In a slow slewing bearing, 44 steel balls of 22 mm share a 348 mm circle. Neighbouring balls would rub where they meet, with their surfaces running in opposite directions, so something must keep each pair apart. Ball centres are 24.8 mm apart in a straight line. The balls run in grooves of 11.5 mm radius in two rings with a 1 mm gap between them. Everything enters one piece at a time through a 25 mm round hole, and the row must still open by some 10 mm for the last ball. The race is full of grease and works from -30 to +60 C. We need 88,000 a year.

Only 2.8 mm separates the balls at their nearest points, too little for a flat disc that stays upright. A ring with a spherical cup on each side wraps the balls and is held by them, so it can't tip into the groove.

At 88,000 a year it is injection moulded, in PA6, which slides on greased steel. The outside is 17.5 mm, less than the ball, so it clears both grooves. It is 9.3 mm long. Each cup has a radius of 11.12 mm, 0.12 more than the ball; over 88 cups that gives more than 10 mm of slack, which lets the last ball in.

The mould parts at the middle, with 1 degree of draft each way, and the gate sits there too, away from the cups. An 11 mm bore leaves room for grease between the balls.

The model, in build123d:

```python
"""Spacer. A ring, cupped on both sides for its balls"""

from math import radians, sin, sqrt
from build123d import *

RACE_D, BALL_D, BALLS = 348, 22, 44
BALL_STEP = 360 / BALLS
SPACER_D, SPACER_BORE, CUP_R = 17.5, 11, BALL_D / 2 + 0.12

to_ball = RACE_D / 2 * sin(radians(BALL_STEP / 2))
with BuildPart() as spacer:
    with BuildSketch():
        Circle(SPACER_D / 2)
    extrude(amount=to_ball - sqrt(CUP_R**2 - (SPACER_D / 2 - 0.8) ** 2), both=True, taper=1)
    with Locations((0, 0, to_ball), (0, 0, -to_ball)):
        Sphere(CUP_R, mode=Mode.SUBTRACT)
    Hole(SPACER_BORE / 2)

result = spacer.part
```
